The mounting bracket at the left front of a rack enclosure needs a black cap that hides it and carries a label about 18 mm square near the top.

The bracket's face is flat and 88 mm high, and ends 241 mm from the box's middle. Keep the cap more than 217 mm out, because a lever swings next to it, and within 25 mm in front of the face. Heights below are from the box's underside.

Two 2.9 mm thread-forming screws come through the bracket from behind, 230 mm out, at heights 38 and 80, and enter the cap by 7.5 mm. The rack screw is 232.55 mm out at height 21.8. It must go in and out from the front with the cap in place, with a head or washer up to 16 mm.

Expect knocks, and room air up to 40 °C. The material should resist flame. We need 4,000 a year.

A cap with a deep opening and screw bosses suits moulding. I use PC-ABS V0, which takes knocks and resists flame.

It is 22 mm wide, 88 mm high and 22 mm deep, hollow from the back with 2 mm walls, except beside the notch, and 0.6 degrees of draft, so the core pulls straight out. The front edges are rounded by 0.7 mm and the outer corners by 3 mm.

At the rack screw the cap has a notch that is open to the outer edge. It is 19.6 mm high at the bracket and widens to 21.2 mm at the front. A 16 mm washer clears it, and so does the driver. The notch has walls of its own, so nobody looks into the hollow. Between the notch and the cap's inner side the plastic is 4 mm thick at the bracket, about 6 mm in the notch's two rounded corners, and thins to 1.6 mm at the front. The thick corners may leave sink marks on the side toward the lever.

Two bosses, 5.6 mm across with 2.4 mm bores, take the screws. They run from the open back to the front wall. The label lies in a seat 0.2 mm deep.

The model, in FreeCAD:

```python
"""Left ear cover."""

import math

import FreeCAD as App
import Part
from FreeCAD import Vector

HEIGHT = 88
DRAFT = 0.6
PANEL = 482
EAR_COVER = 22
RACK_HOLE = (465.1 / 2, 21.8)  # EIA-310: the middle hole of the lower unit
EAR_WIDE, EAR_WALL = 22, 2
EAR_X = (PANEL - EAR_WIDE) / 2
COVER_SCREWS = (38, 80)
SLOPE = math.tan(math.radians(DRAFT))


def section(flat, tip, low, high, r, y):
    """A rectangle across y, with its two corners at x = tip rounded."""
    dx = math.copysign(r, tip - flat)
    k = 1 - math.sqrt(0.5)
    a = Vector(flat, y, low)
    b = Vector(tip - dx, y, low)
    c = Vector(tip, y, low + r)
    d = Vector(tip, y, high - r)
    e = Vector(tip - dx, y, high)
    f = Vector(flat, y, high)
    curves = [
        Part.LineSegment(a, b),
        Part.Arc(b, Vector(tip - k * dx, y, low + k * r), c),
        Part.LineSegment(c, d),
        Part.Arc(d, Vector(tip - k * dx, y, high - k * r), e),
        Part.LineSegment(e, f),
        Part.LineSegment(f, a),
    ]
    return Part.Wire([curve.toShape() for curve in curves])


def screw_notch(grow):
    """The room round the rack screw: round at the ear, nearly square at the front."""
    sections = [
        section(
            inner + 40 + grow,
            inner - grow,
            RACK_HOLE[1] - high / 2 - grow,
            RACK_HOLE[1] + high / 2 + grow,
            r + grow,
            -depth,
        )
        for depth, inner, high, r in ((0, 223, 19.6, 9.5), (EAR_COVER, 220.8, 21.2, 2.5))
    ]
    return Part.makeLoft(sections, True, True)


def ear_cover_hollow():
    depth = EAR_COVER - EAR_WALL
    inset = depth * SLOPE
    x = EAR_WIDE / 2 - EAR_WALL
    hollow = Part.makeWedge(
        EAR_X - x + inset, -depth, EAR_WALL + inset, EAR_WALL, EAR_X - x,
        EAR_X + x - inset, 0, HEIGHT - EAR_WALL - inset, HEIGHT - EAR_WALL, EAR_X + x,
    )
    inset = EAR_COVER * SLOPE
    x, z = EAR_WIDE, RACK_HOLE[1]
    band = Part.makeWedge(
        EAR_X - x, -EAR_COVER, z - 10, z - 10 + inset, EAR_X - x + inset,
        EAR_X + x, 0, z + 10, z + 10 - inset, EAR_X + x - inset,
    )
    return hollow.cut(screw_notch(EAR_WALL)).cut(band)


left, right = EAR_X - EAR_WIDE / 2, EAR_X + EAR_WIDE / 2
inset = EAR_COVER * SLOPE
cover = Part.makeLoft(
    [
        section(left, right, 0, HEIGHT, 3, 0),
        section(left + inset, right - inset, inset, HEIGHT - inset, 3 - inset, -EAR_COVER),
    ],
    True,
    True,
)
front = min(cover.Faces, key=lambda face: face.CenterOfMass.y)
cover = cover.makeFillet(0.7, front.Edges)
cover = cover.cut(screw_notch(0)).cut(ear_cover_hollow())

screws = [Vector(EAR_X, 0, z) for z in COVER_SCREWS]
forward = Vector(0, -1, 0)
depth = EAR_COVER - EAR_WALL
bosses = [
    Part.makeCone(5.6 / 2, 5.6 / 2 + (depth + 0.5) * SLOPE, depth + 0.5, screw, forward)
    for screw in screws
]
bores = [
    Part.makeCone(2.4 / 2, 2.4 / 2 - depth * SLOPE, depth, screw, forward)
    for screw in screws
]
cover = cover.multiFuse(bosses).removeSplitter()
for bore in bores:
    cover = cover.cut(bore)

# seat of the label
seat = Part.makeBox(19, 0.2, 18.5, Vector(EAR_X - 19 / 2, -EAR_COVER, (67 + 85.5 - 18.5) / 2))
cover = cover.cut(seat).removeSplitter()

result = cover.mirror(Vector(0, 0, 0), Vector(1, 0, 0))
Part.show(result)
```
